- Crosspiece above the service opening of an air shower's side cabinet; the roof case hangs on it. 400 a year.
- Datum: cabinet mid-length, chamber face, site floor.
- It fits between end walls 884 mm apart, under a top plate at 2078.8. The opening below it ends at 1938.
- The roof case lies against the chamber face. Its M6 bolts come from the roof side at height 2045, at mid-length and 400 mm each way. Cables cross at the same height, 65 mm each way, in grommets for 40 mm holes.
- A removable cover seals on 12 mm foam tape, at depth 24.7 and heights 1925 to 1937.
- Removable strips, 1.21 mm thick and flush with the chamber face, are screwed on at height 1920.5, 378.5 mm each way. Their M5 standoffs, 25 long, press into 7.1 mm holes.
- The roof case weighs an estimated 45 kg, shared by two headers.

Roof, cover and strips meet this part in two planes, so I fold it as a step. An upright face 140.8 mm high takes the roof case, a shelf runs back 24.7, and a 30 mm flange hangs down from it for tape and standoffs.

The step's depth follows from the standoffs. Pressed in from behind the 1.52 mm flange, a 25 mm standoff ends 24.7 + 1.5 - 25 = 1.2 mm behind the chamber face, which is the strip's thickness. The strip therefore lies flush.

The roof bolts get 8.7 mm holes for self-clinching M6 nuts, so a fitter in the roof needs nobody holding a spanner behind. Each bolt carries about 45 x 9.81 / 2 / 3 = 74 N. The two 40 mm cable holes lie between the nuts.

DX51D of 1.52 mm is laser-cut and folded, which needs no special tool at 400 a year. It is welded into the cabinet and powder coated with it.

The model, in OpenSCAD:

```openscad
// Cabinet header. z = 0 is the top of the opening, 1938 above the site floor.

$fn = 96;

LIGHT = 1.21;
SHEET = 1.52;
CLINCH_HOLE_M6 = 8.7;
STANDOFF_HOLE_M5 = 7.1;
DEPTH = 2000;
HEIGHT = 2080;
MODULE = DEPTH / 2;
WALL_TOP = HEIGHT - LIGHT;
RETURN = 58;
OPENING = MODULE - 2 * RETURN;
OPENING_HIGH = 1938;
STANDOFF_L = 25;
// the recessed flanges that the panels sit on
SEAT = LIGHT + STANDOFF_L - SHEET;
SEAT_W = 30;
CABLE_HOLE = 40;
// mains and 24 V cables have holes of their own, in line with those in the roof case
MAINS_WAY = -65;
LOW_VOLT_WAY = 65;
ROOF_BOLT_XS = [-400, 0, 400];
ROOF_BOLT_Z = 2045;
GAP = 3;
SCREW_INSET = 14.5;
PANEL_W = 630;
STRIP_W = (OPENING - PANEL_W) / 2 - 2 * GAP;
STRIP_X = (PANEL_W + STRIP_W) / 2 + GAP;
STRIP_TOP = OPENING_HIGH - GAP;

// Points of an arc about c, from angle a to angle b.
function arc(c, r, a, b, n = $fn / 4) =
    [for (i = [0 : n]) c + r * [cos(a + (b - a) * i / n), sin(a + (b - a) * i / n)]];

// Section of the folded sheet, in y and z; inside radii equal the thickness.
module section(t) {
    top = WALL_TOP - OPENING_HIGH;
    wall_bend = [2 * t, 2 * t];
    seat_bend = [SEAT - t, -t];
    polygon(concat(
        [[0, top]],
        arc(wall_bend, 2 * t, 180, 270),
        arc(seat_bend, t, 90, 0),
        [[SEAT, -SEAT_W], [SEAT + t, -SEAT_W]],
        arc(seat_bend, 2 * t, 0, 90),
        arc(wall_bend, t, 270, 180),
        [[t, top]]
    ));
}

// Round holes along y that run so far to each side of a plane; the points are x, z.
module holes(y, points, d, reach = 4) {
    for (p = points)
        translate([p[0], y, p[1]])
            rotate([90, 0, 0])
                cylinder(d = d, h = 2 * reach, center = true);
}

module standoff_holes(x, z) {
    holes(SEAT, [[-x, z], [x, z]], STANDOFF_HOLE_M5);
}

module header() {
    difference() {
        rotate([90, 0, 90])
            linear_extrude(height = OPENING, center = true)
                section(SHEET);
        standoff_holes(STRIP_X, STRIP_TOP - SCREW_INSET - OPENING_HIGH);
        holes(0, [for (x = ROOF_BOLT_XS) [x, ROOF_BOLT_Z - OPENING_HIGH]], CLINCH_HOLE_M6);
        holes(0, [for (x = [MAINS_WAY, LOW_VOLT_WAY]) [x, ROOF_BOLT_Z - OPENING_HIGH]], CABLE_HOLE);
    }
}

header();
```
